- Drives a generator's rotor from an engine's flywheel and gives way when the two shafts are slightly out of line.
- Two lie face to face and share the load.
- Datum: the common axis.
- Flywheel: SAE 6.5 recess of 215.9 mm, with six M8 screws on a 200 mm circle, over washers of 15 mm.
- Rotor hub: spigot of 57.94 mm, with six M10 bolts on an 80 mm circle, in line with the M8 screws. It is clamped between a flange of 104 mm and a ring of 102 mm.
- Torque: a mean of 64 N·m at the engine's overload, so 32 N·m each, pulsing twice a turn at 1500 rpm.
- The disc also centres the rotor's front end.
- Warm, dusty air. 800 a year.

The disc must be stiff in twist and soft in bending, millions of times over, which calls for thin spring steel. At the clamp's edge 32 N·m gives a shear of 32 000 / (2π × 51² × 1.5) = 1.3 MPa, so torque does not set the thickness. Bending does. Stiffness grows with the cube of thickness, so two discs of 1.5 mm bend with a quarter of the force of a single 3 mm disc and have the same section for torque.

The rim is 215.8 mm, 0.1 mm under the recess, and the bore is 58 mm on a 57.94 mm spigot. These two fits centre the rotor, so the rim and the bore are both machined after laser cutting. The bolt holes only need to pass their screws: 8.5 mm for M8 and 10.5 mm for M10, as friction under the clamped faces carries the torque. Between the clamp and the outer washers about 40 mm of plain disc is left, without holes or slots that could start a crack.

The model, in CadQuery:

```python
"""Coupling disc."""

import cadquery as cq

DISC_D = 215.9
DISC_CIRCLE = 200
DISC_T = 1.5
HUB_CIRCLE = 80
HUB_SPIGOT = 58

result = (
    cq.Workplane("YZ")
    .circle((DISC_D - 0.1) / 2)
    .circle(HUB_SPIGOT / 2)
    .polarArray(DISC_CIRCLE / 2, 0, 360, 6)
    .circle(8.5 / 2)
    .polarArray(HUB_CIRCLE / 2, 0, 360, 6)
    .circle(10.5 / 2)
    .extrude(DISC_T)
)
```
